- One of four feet under a removable 20-litre spray tank, so that it can be set down on a yard or field track.
- Datum: the lowest level of the tank's flat underside, z = 0.
- The tank's outlet valve hangs in the middle, down to z = -34, and must never touch the ground.
- The feet sit 57 mm to either side of the tank's middle plane and 94 mm from its centre the other way. There the underside is 1 mm higher and slopes by 1 degree.
- In the drone the tank hangs by ledges on two rails. Nothing lies under its feet, but the radar's cable passes about 5 mm to the side of the front right one, at z = -43.
- The tank is blow-moulded HDPE with a 2.5 mm wall. It must not be pierced.
- Full, it weighs about 21.5 kg; set down hard, count three times that.
- 40,000 a year.

A wall that may not be pierced rules out screws, and little sticks to HDPE. So the foot is HDPE too and is hot-plate welded on.

It is 58 mm deep. From a seat at z = +1 it reaches z = -57, which keeps the valve 23 mm off flat ground. A foot 38 mm deep would leave only 3 mm. That is too little for a yard or field track: any stone over 3 mm could reach the valve, and the floor of a full tank sags besides. In the drone the tank hangs by its ledges, so the longer feet cost no height there. But the front right one reaches 14 mm below the radar's cable and only about 5 mm beside it, and could catch it as the tank is dropped in. So the cable's designer is asked to tie it back, at least 15 mm clear of that foot.

The shape is a cup, closed below and open toward the tank, with 2.5 mm walls like the tank's, so both sides of the weld melt alike. The rim is 26 x 28 mm for a long weld, tapering to 19 x 22 mm at the ground.

Set down hard on uneven ground, the tank lands on two feet, and each takes 21.5 x 9.81 x 3 / 2 = 316 N. On about 170 mm² of wall that is roughly 2 MPa; HDPE yields at about 25 MPa.

The part in build123d (millimetres):

```python
"""Tank foot. Here z = 0 is its rim, which lies at z = +1 from the brief's datum and tilts with the underside; x points away from the tank's middle plane."""

import math
from functools import cache
from build123d import *

TANK_WALL = 2.5
CUT = Mode.SUBTRACT


def sin(degrees):
    return math.sin(math.radians(degrees))


def tan(degrees):
    return math.tan(math.radians(degrees))


def outline(points, radius=0, plane=Plane.XY):
    """A sketch through corner points, rounded by one radius or by one for each corner."""
    radii = radius if isinstance(radius, list) else [radius] * len(points)
    corners, edges, ends = [Vector(*point) for point in points], [], []
    for before, corner, after, r in zip(corners[-1:] + corners, corners, corners[1:] + corners[:1], radii):
        back, on = (before - corner).normalized(), (after - corner).normalized()
        half = back.get_angle(on) / 2
        ends.append((corner + back * (r / tan(half)), corner + (back + on).normalized() * (r / sin(half) - r), corner + on * (r / tan(half))) if r else (corner,))
    for bend, following in zip(ends, ends[1:] + ends[:1]):
        edges += [Edge.make_three_point_arc(*bend)] if bend[1:] else []
        edges.append(Edge.make_line(bend[-1], following[0]))
    return Face(Wire(edges)).locate(plane.location)


def both_sides(half):
    return half + [(x, -y) for x, y in reversed(half)]


def lofted(*sketches, ruled=True):
    with BuildPart() as body:
        loft(sketches, ruled=ruled)
    return body.part


def hull(rows, wall=0, ruled=True):
    """A body through rows of rounded rectangles, from its rim on. With a wall: the room in it, open at the rim."""
    shift = math.copysign(wall, rows[0][0] - rows[-1][0])
    sketches = []
    for z, x0, x1, half, r0, r1 in rows:
        corners = both_sides([(x0 + wall, wall - half), (x1 - wall, wall - half)])
        sketches.append(outline(corners, [max(r - wall, 0.4) for r in (r0, r1, r1, r0)], Plane.XY.offset(z + shift)))
    return lofted(*sketches, ruled=ruled)


TANK_FOOT = [(0, -13, 13, 14, 4, 4), (-58, -7, 12, 11, 4, 4)]  # set down, the tank stands on these with its outlet 23 mm clear of the ground


@cache
def make_tank_foot():
    with BuildPart() as foot:
        add(hull(TANK_FOOT))
        add(hull(TANK_FOOT, TANK_WALL), mode=CUT)
    return foot.part


result = make_tank_foot()
```
